- Job: guard the foot bolt and the levelling screw of a floor track's bed against boots and trolleys, and leave both open to a socket from above.
- Datum: the foot bolt's axis, at the top of the foot plate.
- M20 bolt at the datum; M16 levelling screw 45 mm further out.
- The bed's steel channel lies inward: web face at 138 mm, lower flange from 138 to 60 mm, its upper face 22 mm high. The guard may stand on and be carried by this channel only.
- A roller passes along the channel, 15 to 45 mm inward, its underside 117 mm high. A carriage leg passes further out, 109 mm high.
- Load: a person's weight, 1 kN, on the outermost point.
- Dry hall. 4,000 a year.

The guard has to reach round two screws and back to the channel, so it is a U. I cut it from 8 mm S235 plate and roll it; a casting or a welded box would do no more.

The bend has an inner radius of 70 mm about the foot bolt. A socket of about 34 mm on the levelling screw reaches 62 mm out and still turns freely.

The bow is 55 mm high. Standing on the flange it ends at 77 mm, under the carriage leg. Both legs run 138 mm back to the web and rise to 120 mm there, which gives a long weld. The rise is a slope, and the roller clears it by nearly 9 mm.

With 1 kN on the bow, the 55 mm high section 98 mm further in sees 98 N m. Two legs of 8 × 55 have 8,070 mm³, so that is 12 MPa. The thickness is for knocks.

CAD program (CadQuery, mm):

```python
"""Foot collar. The origin is on the foot bolt's axis, level with the lower flange's upper face, 22 above the foot plate; +y points outward."""

import cadquery as cq

FOOT_Y = 410
BEAM_Y = 250
BEAM_WALL = 22  # thickness of the channel's web and flanges
COLLAR_R, COLLAR_T = 70, 8

leg, out = FOOT_Y - BEAM_Y - BEAM_WALL, COLLAR_R + COLLAR_T

collar = (
    cq.Workplane("XY")
    .moveTo(out, 0)
    .threePointArc((0, out), (-out, 0))
    .lineTo(-COLLAR_R, 0)
    .threePointArc((0, COLLAR_R), (COLLAR_R, 0))
    .close()
    .extrude(55)
)
for x in (-out, COLLAR_R):
    # sketches in y and z, extruded toward +x
    side = (
        cq.Workplane("YZ", origin=(x, 0, 0))
        .polyline([(0, 0), (0, 55), (-20, 55), (-80, 120), (-leg, 120), (-leg, 0)])
        .close()
        .extrude(COLLAR_T)
    )
    collar = collar.union(side)

result = collar
```
